- Closes the floor under two water tanks, above the battery and electronics, and carries the tanks.
- Datum: rear edge of the opening, at mid-width; y forward. The opening is 295 wide and 357 long.
- Threads M5 at x ±157, y 23.5, 183.5 and 343.5, and at x 0, y 7.5, 116.5 and 351.5. A foam gasket lies under the rim.
- Pipes stand up through it: 32 across at (0, 89.5) and (−86, 53.5), 19 at (0, 35.5), 10 at (128, 305.5). Each gets a rubber grommet with a 3 mm wall.
- The tanks rest on eight feet at x ±135, y 15.5, 173.5, 225.5 and 341.5. Water weighs up to 110 N per tank.
- Room: 331 wide, from y −11 to 374.
- Spills of detergent water. 2,000 a year.

The tanks' feet stand only 22 mm inside the line of the side screws. With 110 N on four feet, each brings 27.5 N × 22 mm = 0.6 N m, so a flat sheet will do without ribs or folds. A flat sheet also seals evenly on its gasket and gives the feet one level.

I take 2.5 mm 5052, which bears wet detergent better than steel with cut edges, and anodise it. It is laser cut in one pass, with no tooling.

The plate is 330 × 377.5 with corners of radius 20. It overlaps the opening by 17.5 at the sides and 10 at the ends. Nine 5.5 holes take the screws; the three on the centre line hold the long middle down. The pipe holes are 38, 38, 25 and 16, each 6 more than its pipe, for the grommets.

CAD program (CadQuery, mm):

```python
"""Service hatch. It is screwed down on its gasket under the tanks, and each stem passes it in a grommet.

The origin lies on the sheet's underside, 203.5 forward of the opening's rear edge, from which the brief measures y."""

import cadquery as cq

HATCH = (165, -213.5, 164, 20)
HATCH_SCREWS = [(0, y) for y in (-196, -87, 148)]
SHEET = 2.5
CLEAR = {3: 3.4, 4: 4.5, 5: 5.5, 6: 6.6}
BODY_SCREWS = [(x, y) for x in (-157, 157) for y in (-180, -20, 140)]
ARC_Y = 262
ARC_IN = 360
ARC_OUT = 392
ARC_MID = (ARC_IN + ARC_OUT) / 2
INLET = (0, ARC_Y - ARC_MID)
BLOWER = (-86, -150)
DRAIN = (0, -168)
TAIL_D = 32
OUTLET = (128, 102)
OUTLET_STEM = 10
DRAIN_STEM = 19
HATCH_PORTS, GROMMET_WALL = [(INLET, TAIL_D), (BLOWER, TAIL_D), (DRAIN, DRAIN_STEM), (OUTLET, OUTLET_STEM)], 3

half, rear, front, radius = HATCH

result = (
    cq.Workplane("XY", origin=(0, (rear + front) / 2, 0))
    .rect(2 * half, front - rear)
    .extrude(SHEET)
    .edges("|Z")
    .fillet(radius)
    .faces(">Z")
    .workplane(origin=(0, 0, 0))
    .pushPoints(BODY_SCREWS + HATCH_SCREWS)
    .hole(CLEAR[5])
)

for at, d in HATCH_PORTS:
    result = (
        result.faces(">Z")
        .workplane(origin=(0, 0, 0))
        .pushPoints([at])
        .hole(d + 2 * GROMMET_WALL)
    )
```
